After a step motor's coils are wound, each slot's mouth must be shut, so that no wire can reach the rotor or the iron.
- The slot lies between two poles whose centre lines meet at 45 degrees on the shaft axis.
- An insulating liner, 98 mm long, has a flat lip behind each pole's shoe. The lip's outer face is 23.75 mm from the axis, measured along that pole's centre line. It runs from a bend that ends 4.75 mm beside the centre line to a free edge at 7.2 mm. The two edges leave a mouth of 4.7 mm.
- The wound coils begin at 24.1 mm.
- Overlap on each lip: at least 2 mm, over the liner's full length.
- It goes in endways, past finished coils, and is then varnished.
- Windings reach 100 °C.
- 40,000 a year.

Between the lips and the copper there is 0.35 mm. A polyester film of 0.25 mm fills most of that and leaves 0.1 mm to slide in.

The two lips stand at 45 degrees to each other, so the film has one crease along its middle and lies flat on both. Each flap is about 5.1 mm wide. Its outer edge stops 4.75 mm from the pole's centre line, just where the liner's bend begins, so it doesn't ride up. That laps each lip by 2.4 mm.

The length is the liner's own, 98 mm. The crease also makes the thin strip stiff enough to be pushed in from the end. Blanks are cut on a steel-rule die and creased once over a hot form. Varnish then fixes them.

The model, in FreeCAD:

```python
"""Slot wedge. Creased film that is pushed in between the liner's lips and the wound coils, and shuts the slot's mouth."""

import FreeCAD as App
import Part
from FreeCAD import Vector
import math

SHEET_T = 0.5  # laminations
STACKS, SEGMENT_SHEETS = 3, 26  # the rotor's stacks, and the laminations on each side of a stack's magnet; they set the core's length
MAGNET_T = 3
SPACER_T = 2
SEGMENT_L = SEGMENT_SHEETS * SHEET_T
STACK_PITCH = 2 * SEGMENT_L + MAGNET_T + SPACER_T
CORE_L = STACKS * STACK_PITCH - SPACER_T
POLES = 8
POLE_W = 8
POLE_PITCH = 360 / POLES
SHOE_BACK = 23.5
SLOT_CORNER = 0.75
LINER_T = 0.25
LINER_CUFF = 3.5
LINER_L = CORE_L + 2 * LINER_CUFF
WEDGE_T = 0.25


def tan(degrees):
    return math.tan(math.radians(degrees))


def polar(radius, degrees):
    return Vector(radius * math.cos(math.radians(degrees)), radius * math.sin(math.radians(degrees)), 0)


def across_slot(points):
    """Points beside the pole on +x, followed by their mirror images beside the next pole."""
    return points + [polar(math.hypot(p.x, p.y), POLE_PITCH - math.degrees(math.atan2(p.y, p.x))) for p in reversed(points)]


def crease(x, radius):
    """Middle of the rounded crease, halfway between the poles."""
    return polar(math.hypot(x - radius, (x - radius) * tan(POLE_PITCH / 2)) + radius, POLE_PITCH / 2)


WEDGE_BACK, WEDGE_EDGE = SHOE_BACK + LINER_T, POLE_W / 2 + SLOT_CORNER
INSIDE = WEDGE_BACK, SLOT_CORNER - WEDGE_T
OUTSIDE = WEDGE_BACK + WEDGE_T, SLOT_CORNER

# each side runs from its edge to the start of the crease's arc, and from the arc's end to the other edge
inside, outside = (across_slot([Vector(x, WEDGE_EDGE, 0), Vector(x, (x - radius) * tan(POLE_PITCH / 2), 0)]) for x, radius in (INSIDE, OUTSIDE))
film = Part.Wire([
    Part.LineSegment(outside[0], outside[1]).toShape(),
    Part.Arc(outside[1], crease(*OUTSIDE), outside[2]).toShape(),
    Part.LineSegment(outside[2], outside[3]).toShape(),
    Part.LineSegment(outside[3], inside[3]).toShape(),
    Part.LineSegment(inside[3], inside[2]).toShape(),
    Part.Arc(inside[2], crease(*INSIDE), inside[1]).toShape(),
    Part.LineSegment(inside[1], inside[0]).toShape(),
    Part.LineSegment(inside[0], outside[0]).toShape(),
])
wedge = Part.Face(film).extrude(Vector(0, 0, LINER_L))

result = wedge
Part.show(result)
```
